- Keeps rain and dust out of the charging port on a wearable battery (IP54).
- Datum: centre of the port, on the battery's outer wall.
- The wall is 1.8 mm thick, with a window 10.4 × 4.7 mm, corner radius 1.2.
- A USB-C receptacle, 8.94 × 3.26 mm outside, stands in the middle of that window and ends just inside the outer face.
- Opened and shut by fingertip at every charge, perhaps daily for years; it must stay shut while the wearer runs.
- It may stand no more than 1.5 mm off the wall, so that it doesn't catch on clothing.
- Sweat, sun cream, 0 to 35 °C. Yearly need: 8,000.

The gap between window and receptacle is about 0.73 mm all round, and a soft collar can seal in it. I make the collar 10.6 × 4.9 mm outside and hollow it to the receptacle's 8.94 × 3.26 mm. Its wall is then about 0.83 mm, so it is squeezed by 0.1 mm. That squeeze both seals and holds, with no catch to wear out.

Silicone, pressed in a mould, recovers after many openings and stands sweat. The collar is 1.5 mm long, so a short pull frees it.

Outside, a plate 12 × 6.3 mm and 1.4 mm thick covers the window with 0.8 mm to spare on every side. Its rim is chamfered by 0.4 mm so that cloth slides over it. A plain plate of 0.8 mm would have an edge only 0.4 mm high, flat on the wall, and a fingertip couldn't get under it. So the plate runs on by 2 mm at its upper end, clear of the gauge key below, as a tab whose underside is relieved by 0.6 mm for a fingernail. The tab itself is 0.8 mm thick, and the whole keeps within the 1.5 mm allowed off the wall. The flap has no tether, so a careless owner can lose it.

The model, in build123d:

```python
"""Port flap."""

import math
from build123d import *

USB_WINDOW = (10.4, 4.7)
PLATE_T, TAB, TAB_RELIEF = 1.4, 2, 0.6  # a fingernail goes under the tab
CUT = Mode.SUBTRACT


def shape(points, z=0, on=Plane.XY):
    """A flat face through the corners (x, y) or (x, y, radius), at the height z over a plane."""
    if sum(a[0] * b[1] - a[1] * b[0] for a, b in zip(points, [*points[1:], points[0]])) < 0:
        points = points[::-1]
    spots, runs = [Vector(p[0], p[1], z) for p in points], []
    for i, (p, here) in enumerate(zip(points, spots)):
        back, ahead = (spots[i - 1] - here).normalized(), (spots[(i + 1) % len(spots)] - here).normalized()
        r, half = p[2] if len(p) > 2 else 0, math.radians(back.get_angle(ahead)) / 2
        leg = r / math.tan(half)
        runs.append((here + back * leg, here + (back + ahead).normalized() * (r / math.sin(half) - r), here + ahead * leg) if r else (here,))
    edges = []
    for run, following in zip(runs, runs[1:] + runs[:1]):
        if len(run) == 3:
            edges.append(Edge.make_three_point_arc(*run))
        if (run[-1] - following[0]).length > 1e-6:
            edges.append(Edge.make_line(run[-1], following[0]))
    return on * Face(Wire(edges))


def field(x0, x1, y0, y1, r=0, z=0, on=Plane.XY):
    return shape([(x0, y0, r), (x1, y0, r), (x1, y1, r), (x0, y1, r)], z, on)


def rect(w, h, r=0, at=(0, 0), z=0, on=Plane.XY):
    return field(at[0] - w / 2, at[0] + w / 2, at[1] - h / 2, at[1] + h / 2, r, z, on)


with BuildPart() as flap:
    half, side = USB_WINDOW[0] / 2 + 0.8, USB_WINDOW[1] / 2 + 0.8
    extrude(shape([(-half - TAB, -side, 1.5), (half, -side, 2), (half, side, 2), (-half - TAB, side, 1.5)]), PLATE_T)  # the tab points up the battery's side
    chamfer(flap.edges().group_by(Axis.Z)[-1], 0.4)
    extrude(field(-half - TAB - 1, -half, -side - 1, side + 1), TAB_RELIEF, mode=CUT)  # under the tab
    extrude(-rect(USB_WINDOW[0] + 0.2, USB_WINDOW[1] + 0.2, 1.3), 1.5)
    extrude(-rect(8.94, 3.26, 1.4), 1.5, mode=CUT)

result = flap.part
```
